Four times a year a yard needs the port aft bottom plate of a welded 8 m boat, from a butt at x = 0 to the transom's after face at x 3,975 and from a 10 mm keel bar out to a chine about 835 mm from the centre line forward and 1,145 aft. The bottom rises outboard at 13 degrees and runs level to x 775, then curves up at 20 m radius to a slope of 3.5 degrees; frames stand every 550 mm from x 275, a girder at y 250 and, aft of x 275, a stringer at y 770, and waves press with 20 kN/m². Upright pipes pierce it, 457 mm across at x 1,653, y 500 and 90 mm at x 3,695 on the centre line, a 70 mm shaft tube that falls aft at 9 degrees from the level crosses the keel edge near x 2,005, and the keel below is filled through 80 mm openings at x 515 and 1,005, y 100, and x 1,495, y 65.

The largest unsupported panel lies ahead of the first frame, about 590 × 545 mm. In 6 mm plate with fixed edges, the wave load gives 0.338 × 0.02 × 545² / 6² = 56 N/mm². That is within the roughly 65 that welded 5052 keeps; 5 mm plate would reach 80.

The surface bends about one axis only. The plate is therefore developed flat and cut with all its openings on the laser. It needs no rolling: a radius of 20 m stresses 6 mm plate to only 70,000 × 3 / 20,000 = 10.5 N/mm², from which it would spring back flat, so it is drawn down on the frames and welded. That stress stays in the plate, but only in the curve aft of x 775. The panels there are at most about 545 × 528 mm and take 0.32 × 0.02 × 528² / 6² = 50 N/mm² from the waves, which makes 60 in all, still within 65.

The cut edges stand square to the sloping plate, so an upright pipe needs more than its own diameter. Seen from above, the large hole is about 462 mm across and the rudder tube's about 98. On the flat plate the slope stretches both athwart by 1 / cos 13°, the large one to an oval of 474 × 462 mm. This leaves room for pipe tolerance, which the weld or a doubler closes. A long slot in the keel edge clears the slanting shaft tube.

CAD program (CadQuery, mm):

```python
"""Port aft bottom, drawn where it lies in the boat: x runs aft with the butt at x = 3925, port is negative y, and z points up."""

import math
import cadquery as cq

TRANSOM_X = 7895
SHEER_Z, SHEER_ANGLE = 1725, 1.2  # top of the deck at the nose, and its fall aft
SHOULDER_X, RUN_ANGLE = 4000, 4  # the rolled bow ends here, and the sides run on straight
TOPSIDE_HALF, TOPSIDE_RADIUS, TOPSIDE_RAKE, TOPSIDE_FLARE = 940, 11150, 14.5, 4.5
KEEL_Z, DEADRISE = 445, 13
FOREFOOT_X = 2300
ROCKER_X, ROCKER_RADIUS, ROCKER_ANGLE = 4700, 20000, 3.5
BOTTOM_T = 6
FRAME_T = 5
KEEL_T = 10
GAP = 0.1  # fit-up of the welded seams
POOL_ROOM = 3
BOTTOM_BUTT_X = 3925
PIPE_ROOM = 3
POUR_AT = ((4440, 100), (4930, 100), (5420, 65))
POUR_D = 80
POOL_X = 5578
POOL_Y = 500
POOL_D = 457
PROPELLER_X, PROPELLER_Z, SHAFT_ANGLE = 7250, 275, 9
TUBE_D = 70
TUBE_S = (100, 2040)
RUDDER_X = 7620
RUDDER_TUBE_D = 90


def tan(angle):
    return math.tan(math.radians(angle))


def sin(angle):
    return math.sin(math.radians(angle))


def cos(angle):
    return math.cos(math.radians(angle))


def sheer(x):
    return SHEER_Z - x * tan(SHEER_ANGLE)


SHAFT = cq.Plane((PROPELLER_X, 0, PROPELLER_Z), (0, -1, 0), (-cos(SHAFT_ANGLE), 0, sin(SHAFT_ANGLE)))  # its y points up

axis = cq.Vector(-tan(TOPSIDE_RAKE), -tan(TOPSIDE_FLARE), 1).normalized()
run = cq.Vector(1, -tan(RUN_ANGLE), -tan(SHEER_ANGLE))
TOPSIDE = cq.Plane((SHOULDER_X, -TOPSIDE_HALF, sheer(SHOULDER_X)), run - axis * run.dot(axis), axis)
BOTTOM = cq.Plane((FOREFOOT_X, 0, KEEL_Z), (1, 0, 0), (0, -cos(DEADRISE), sin(DEADRISE)))


def within_topside(inset):
    """All that lies so deep inside the topside, or deeper."""
    radius = TOPSIDE_RADIUS - inset
    fore = -radius * sin(35)
    return (
        cq.Workplane(TOPSIDE)
        .moveTo(9000, inset)
        .lineTo(0, inset)
        .threePointArc(
            (-radius * sin(17.5), TOPSIDE_RADIUS - radius * cos(17.5)),
            (fore, TOPSIDE_RADIUS - radius * cos(35)),
        )
        .lineTo(fore, 3000)
        .lineTo(9000, 3000)
        .close()
        .extrude(2500, both=True)
    )


def bottom_skin():
    """The outer faces of the room above the bottom: flat, rocker and flat again."""
    flat = ROCKER_X - FOREFOOT_X
    x, y = flat + ROCKER_RADIUS * sin(ROCKER_ANGLE), ROCKER_RADIUS * (1 - cos(ROCKER_ANGLE))
    aft = x + 3000 * cos(ROCKER_ANGLE)
    return (
        cq.Workplane(BOTTOM)
        .lineTo(flat, 0)
        .threePointArc(
            (flat + ROCKER_RADIUS * sin(ROCKER_ANGLE / 2), ROCKER_RADIUS * (1 - cos(ROCKER_ANGLE / 2))),
            (x, y),
        )
        .lineTo(aft, y + 3000 * sin(ROCKER_ANGLE))
        .lineTo(aft, 3000)
        .lineTo(0, 3000)
        .close()
        .extrude(2400, both=True)
        .faces()
        .filter(lambda face: face.normalAt().dot(BOTTOM.yDir) < -0.9)
    )


def pour_hole(x, y):
    """A cutter square to the bottom, through the middle of a doubler under the plate."""
    radius = ROCKER_RADIUS + 1.5 * BOTTOM_T + GAP / 2
    turn = math.asin(max(x - ROCKER_X, 0) / radius)
    rise = ROCKER_RADIUS - radius * math.cos(turn)
    point = (x, -y, KEEL_Z + (rise + y * sin(DEADRISE)) / cos(DEADRISE))
    out = BOTTOM.xDir * math.sin(turn) - BOTTOM.yDir * math.cos(turn)
    return cq.Workplane(cq.Plane(point, out.cross(cq.Vector(0, 1, 0)), out)).circle(POUR_D / 2).extrude(20, both=True)


# the port half, from the keel bar outboard; the transom stands between the plates
x0, x1 = BOTTOM_BUTT_X + GAP / 2, TRANSOM_X + FRAME_T
y0, y1 = -2 * TOPSIDE_HALF, -KEEL_T / 2 - GAP
bounds = (
    cq.Workplane("XY", origin=(x0, y0, 0))
    .box(x1 - x0, y1 - y0, SHEER_Z, centered=False)
    .intersect(within_topside(GAP / 2))
)

shaft_tube = (
    cq.Workplane(SHAFT)
    .center(-BOTTOM_T / 2 * sin(DEADRISE), BOTTOM_T / 2 * cos(DEADRISE))
    .slot2D(TUBE_D + 2 * GAP + BOTTOM_T, TUBE_D + 2 * GAP, 90 + DEADRISE)
    .extrude(TUBE_S[1])
)
bounds = bounds.cut(shaft_tube)

slip = BOTTOM_T * sin(DEADRISE)  # the cut edges stand square to the plate, so upright pipes need this much more room
pipes = [(POOL_X, POOL_Y - POOL_ROOM / 2, POOL_D + POOL_ROOM), (RUDDER_X, 0, RUDDER_TUBE_D + 2 * PIPE_ROOM)]
for x, y, d in pipes:
    bounds = bounds.cut(
        cq.Workplane("XY", origin=(x, slip / 2 - y, 0)).circle((d + slip) / 2 + GAP).extrude(SHEER_Z)
    )
for x, y in POUR_AT:
    bounds = bounds.cut(pour_hole(x, y))

# plated outward with square edges
result = cq.Workplane("XY")
for whole in bottom_skin().vals():
    for face in whole.intersect(bounds.val()).Faces():
        thickness = math.copysign(BOTTOM_T, -face.normalAt().dot(BOTTOM.yDir))
        result = result.union(face.thicken(thickness))
```
